- Job: covers and protects the lower side of a driverless truck, and can be replaced when it is scraped.
- Quantity: 200 a year, one for each side. Indoors, on wet floors.
- Datum: the lower rear corner of the flat side; lengths run forward, heights up.
- It should hide a flush weld at 1,712 mm, which runs from the lower edge to 360 mm up, and a 6.6 mm tooling hole at 2,107 mm, 68 mm up.
- Threads in the side: M10 at 257 and at 1,863 mm, both 68 mm up.
- A wheel axle's round head, 80 mm across and 6 mm high, sits at 1,987 mm, 51.5 mm up. The axle must come out with this piece in place.
- Room: the side ends at 2,232 mm, in a nose that rounds back from 71 mm up, at a radius of 220 mm.
- It carries no load but scrapes.

This is a wear cover on a flat steel side, so a flat strip of 3 mm S235 is enough. It is laser cut and painted. The side backs it along its whole length, and two M10 screws hold its 7 kg.

It starts at the rear corner and runs 2,127 mm, which takes it past the weld and 20 mm beyond the centre of the tooling hole. It is 146 mm high, with 5 mm corners so that no sharp point faces people walking past. That hides only the lowest 146 mm of the weld. The 214 mm above stays in sight. A tab of the strip over it would have no screw at its top, and could catch and bend, so the side's designer is asked to have those 214 mm filled, sanded flush and painted over with the side.

The opening for the axle is 86 mm, 3 mm clear all round the head, so the axle can be drawn without touching the strip. This leaves only 8.5 mm of steel below the opening. That narrow bridge is the weakest place, but it lies flat on the side.

Two round screw holes of 11 mm would take up only 1 mm of error between two threads 1.6 m apart. The threads lie on either side of the weld, and ISO 13920 allows 3 mm over that length even in its finest class, so the strip might not go on. The rear hole is therefore a slot, 11 mm high and 17 mm long, and with it the two take up 4 mm. The front hole is round, 11 mm across, and keeps the opening in place round the axle's head.

The model, in CadQuery:

```python
"""Side strip. x runs forward and y up; the lower rear corner of the flat side is at x = 213, y = 120."""

import cadquery as cq

CLEAR = {3: 3.4, 4: 4.5, 5: 5.5, 6: 6.6, 8: 9, 10: 11, 12: 13.5, 16: 17.5, 20: 22}  # ISO 273 medium
BASE_LOW = 120
SEAMS = (213, 668, 1086, 1468)
STRIP_T, STRIP_END, STRIP_TOP, STRIP_SCREWS = 3, 2340, 266, ((470, 188), (2076, 188))
STRIP_SLOT = 17  # length of the rear screw's slot
AXLE_X = 2200
TYRE_D = 343
AXLE_Z = TYRE_D / 2
AXLE_HEAD = (80, 6)

result = (
    cq.Workplane("XY")
    .moveTo((SEAMS[0] + STRIP_END) / 2, (BASE_LOW + STRIP_TOP) / 2)
    .rect(STRIP_END - SEAMS[0], STRIP_TOP - BASE_LOW)
    .extrude(STRIP_T)
    .edges("|Z")
    .fillet(5)
    .faces(">Z")
    .workplane(origin=(0, 0, 0))
    .pushPoints(STRIP_SCREWS[1:])
    .hole(CLEAR[10])
    .pushPoints(STRIP_SCREWS[:1])  # takes up the error between the two threads
    .slot2D(STRIP_SLOT, CLEAR[10])
    .cutBlind(-STRIP_T)
    .pushPoints([(AXLE_X, AXLE_Z)])
    .hole(2 * (AXLE_HEAD[0] / 2 + 3))
)
```
